Five lamp ballasts have to be mounted on the side of a robot's tower, behind a smooth outer face.

What it meets:
- Two upright posts, 40 mm wide, at 400 mm to each side of the datum, with their outer faces in one plane. Each has a slot on its centreline for M6 slot nuts at any height. Spacers 15 mm long go between posts and panel.
- Ballasts of 60 x 260 x 35 mm, 0.55 kg each, with four M4 fixings at 44 x 246 mm. They may reach in between the posts. Their leads come in from above.
- An M5 earth stud.

Room: 30 mm outward from the posts' faces, and 550 mm of height. People may lean on it with 100 N. It is used indoors, and 10 are made a year.

The posts are 800 mm apart, so a flat sheet would flex badly when somebody leans on it. I fold all four edges inward to make a shallow pan, 840 x 508 mm with 16 mm rims, from laser-cut and powder-coated 1.5 mm 5052. The two long rims make it about 25 times as stiff as the flat sheet. Under 100 N at its middle the rims bow some 4 mm, and the thin sheet between them dishes by about 5 mm more, so the panel gives some 9 mm there.

On the 15 mm spacers the rims end 0.5 mm short of the posts, which closes the gap to the eye. The outer face stands 16.5 mm from the posts.

The ballasts stand upright in one row at a pitch of 116 mm, 56 mm apart, and all of them clear the posts. They sit 86 mm above the panel's middle, nearer to their leads. Their twenty holes are 4.5 mm, the four for the posts 6.6 mm and the earth stud's 5.5 mm. The rear rim has a row of 35 holes of 6 mm.

The part in CadQuery (millimetres):

```python
"""Ballast panel. The origin is the middle of its outer face; x runs toward the rear, y up, z inward to the posts."""

import cadquery as cq

BOTH = (-1, 1)
CLEAR = {3: 3.4, 4: 4.5, 5: 5.5, 6: 6.6, 8: 9}
THIN = 1.5  # sheet of covers and cases, and its inner bend radius
PROFILE = 40
POST_Y = 400
FRAME_Y = POST_Y + PROFILE / 2
GREY_H = 508
GREY_RIM = 16
GREY_SCREWS = [(s * POST_Y, y) for s in BOTH for y in (-222, 236)]
GREY_DOT_D, GREY_DOT_PITCH, GREY_DOTS, GREY_DOT_AT = 6, 14, 35, 10.5
BALLAST_HOLES = (44, 246)
BALLAST_PITCH = 116
BALLAST_AT = (55, 86)
BALLASTS = [(BALLAST_AT[0] + k * BALLAST_PITCH, BALLAST_AT[1]) for k in (2, 1, 0, -1, -2)]
GREY_EARTH = (-340, -200)


def corners_of(w, l, x=0, y=0):
    return [(x + a * w / 2, y + b * l / 2) for a in BOTH for b in BOTH]


def channel(plane, half, high, t):
    """The section of a U that stands on z = 0: its outer half width and height."""
    return (
        cq.Workplane(plane)
        .moveTo(-half, high)
        .lineTo(-half, 2 * t)
        .tangentArcPoint((2 * t - half, 0), relative=False)
        .lineTo(half - 2 * t, 0)
        .tangentArcPoint((half, 2 * t), relative=False)
        .lineTo(half, high)
        .lineTo(half - t, high)
        .lineTo(half - t, 2 * t)
        .tangentArcPoint((half - 2 * t, t), relative=False)
        .lineTo(2 * t - half, t)
        .tangentArcPoint((t - half, 2 * t), relative=False)
        .lineTo(t - half, high)
        .close()
    )


BALLAST_SCREWS = [p for at in BALLASTS for p in corners_of(*BALLAST_HOLES, *at)]

panel = channel("XZ", FRAME_Y, GREY_RIM, THIN).extrude(GREY_H / 2 - 2 * THIN, both=True)
panel = panel.union(channel("YZ", GREY_H / 2, GREY_RIM, THIN).extrude(FRAME_Y - 2 * THIN, both=True))

dots = (
    cq.Workplane("YZ", origin=(FRAME_Y, 0, GREY_DOT_AT))
    .rarray(GREY_DOT_PITCH, 1, GREY_DOTS, 1)
    .circle(GREY_DOT_D / 2)
    .extrude(-THIN)
)
panel = panel.cut(dots)

for points, d in ((GREY_SCREWS, CLEAR[6]), (BALLAST_SCREWS, CLEAR[4]), ([GREY_EARTH], CLEAR[5])):
    panel = panel.cut(cq.Workplane("XY").pushPoints(points).circle(d / 2).extrude(THIN))

result = panel
```
